Each leg of a pallet stacker ends in a pair of these, which hold a two-wheel bogie between them. The leg is a steel bar 120 mm wide and 60 mm high, with its underside 18 mm above the floor; it ends 100 mm behind the bogie's pivot, a 20 mm pin 42.5 mm above the floor, and a nose bar 50 mm high closes the pair 92 mm ahead of the pivot, flush with the leg's top. The bogie is 89 mm wide, the fork that nests over the leg leaves 140 mm, and thresholds are 10 mm high; at worst the bogie rocks against stops welded inside the pair's top edges, and its front wheel, 46 mm ahead of the pivot, brings 4.25 kN to each piece, and 800 pieces are made a year.

Between the bogie's sides and the leg's flanks there are 15.5 mm a side, so I use 15 mm S355 plate, flush with the flanks. That leaves 90 mm inside for the 89 mm bogie. The worst bending is at the leg's end: 4,250 × 146 / (15 × 60² / 6) = 69 MPa, which is modest for this steel.

The outline is laser-cut. Its underside dips to 14 mm above the floor round the pivot, leaving 18.5 mm of metal below the bore and still clearing the threshold, and rises to 28 mm at the nose. The pivot bores of a pair are reamed in line after welding, so weld distortion can't tilt the bogie. An M6 thread from the top edge down to the bore takes a set screw that locks the pin. The plate is symmetrical, so one piece serves all four places.

CAD program (CadQuery, mm):

```python
"""Outrigger cheek. x runs forward from the fork's heel, 705 behind the pivot, y from the middle of the plate, z up from the floor."""

import cadquery as cq

LEG_H = 60
LEG_LOW = 18
LEG_END = 605
LEG_TIP = 817
LEG_NOSE_T = 20
LEG_NOSE_H = 50
LEG_TOP = LEG_LOW + LEG_H
BOGIE_X = 705
LOAD_D = 85
LEG_CHEEK_T = 15
LEG_CHEEK_LOW = 14
PIVOT_D = 20


tip = LEG_TIP - LEG_NOSE_T
cheek = (
    cq.Workplane("XZ")
    .polyline([
        (LEG_END, LEG_LOW),
        (BOGIE_X - 50, LEG_CHEEK_LOW),
        (BOGIE_X + 50, LEG_CHEEK_LOW),
        (tip, LEG_TOP - LEG_NOSE_H),
        (tip, LEG_TOP),
        (LEG_END, LEG_TOP),
    ])
    .close()
    .moveTo(BOGIE_X, LOAD_D / 2)
    .circle(PIVOT_D / 2)
    .extrude(LEG_CHEEK_T / 2, both=True)
)
bore = (
    cq.Workplane("XY", origin=(BOGIE_X, 0, LOAD_D / 2))
    .circle(6 / 2)
    .extrude(LEG_TOP - LOAD_D / 2)
)

result = cheek.cut(bore)
```
